This seal closes the gaps round the fixed wall of a hydraulic actuator's chamber, against two floors, a bore and a turning hub, in mineral oil at up to 3 MPa. Measured from the shaft axis and the chamber's middle, the hub lies at 4 mm radius, the bore at 8.6 mm with a 20° mouth 0.7 mm long at one end, and the floors at ±4.6 mm; the wall's groove is 1.4 mm wide, with its floor at 4.93 and 7.67 mm radius and at ±3.67 mm, and 0.5 mm corners. It has to stretch over the wall's side to reach the groove, and the hub slides in past it afterwards, behind a washer whose cone widens from 3.78 to 4.03 mm radius over a length of 0.45 mm; the yearly need is 400.

All four sides need sealing, so a closed loop does it without ends that could leak. Nitrile of 70 Shore suits the oil, and compression moulding gives the loop its shape in one step.

The loop must stretch over the wall, so its section is slim: 1 mm thick and 1.1 mm high. In a groove 0.93 mm deep that gives 0.17 mm of squeeze, or 15.5%. Inside corners of 0.5 mm match the groove's floor and avoid a sharp notch where the rubber stretches.

The lip is rounded by 0.35 mm on both sides. At the hub it reaches in to 3.83 mm radius when free, so it has to be lifted by 0.17 mm as the hub comes in. The hub's own edge is sharp and could cut it, but the cone of the washer ahead starts at 3.78 mm, under the lip, and lifts it first.

One outer corner carries an ear that follows the bore's 20° mouth. A square corner would leave that wedge open from one side of the wall to the other.

The part in FreeCAD (millimetres):

```python
"""Barrier seal. A closed loop with a rounded lip, lying flat; y is the shaft's axis"""

import math
import FreeCAD as App
import Part
from FreeCAD import Vector

TAPER = math.tan(math.radians(20))  # slope of the lead-ins that close a rubber seal
BORE_D = 17.2
HUB_D = 8
CHAMBER_L = 9.2
MOUTH_L = 0.7  # the bore's lead-in for this seal, whose ear then fills it
SEAL_T = 1
SEAL_LIP_R = 0.35  # on both sides of a flat crown
BARRIER_SEAL_H, BARRIER_SQUEEZE = 1.1, 0.17  # 15.5%; the slim loop stretches 41% over a wing of the barrier
BARRIER_GROOVE = BARRIER_SEAL_H - BARRIER_SQUEEZE
LOOP_CORNER_R = 0.5  # inside the loop, and on the floor of its groove


def barrier_core():
    """What the seal groove leaves of the barrier, in the plane of x and the axis."""
    width = (BORE_D - HUB_D) / 2 - 2 * BARRIER_GROOVE
    length = CHAMBER_L - 2 * BARRIER_GROOVE
    corner = Vector((BORE_D + HUB_D) / 4 - width / 2, -length / 2, -SEAL_T)
    core = Part.makeBox(width, length, 2 * SEAL_T, corner)
    upright = [e for e in core.Edges if abs(e.CenterOfMass.z) < SEAL_T / 2]
    return core.makeFillet(LOOP_CORNER_R, upright)


def seal_outline(inner, squeeze):
    """The chamber's section from this radius outward, with the squeeze added; the ear on +y fills the bore's mouth."""
    tip, end, ear = BORE_D / 2 + squeeze, CHAMBER_L / 2 + squeeze, MOUTH_L + squeeze
    points = [(inner, -end), (tip, -end), (tip, end - ear), (tip + TAPER * ear, end), (inner, end), (inner, -end)]
    return Part.Face(Part.makePolygon([Vector(x, y, 0) for x, y in points]))


outline, core = seal_outline(HUB_D / 2 - BARRIER_SQUEEZE, BARRIER_SQUEEZE), barrier_core()
seal = outline.translated(Vector(0, 0, -SEAL_T / 2)).extrude(Vector(0, 0, SEAL_T))
rims = [e for e in seal.Edges if abs(e.CenterOfMass.z) > SEAL_T / 4]
seal = seal.makeFillet(SEAL_LIP_R, rims)

result = seal.cut(core)
Part.show(result)
```
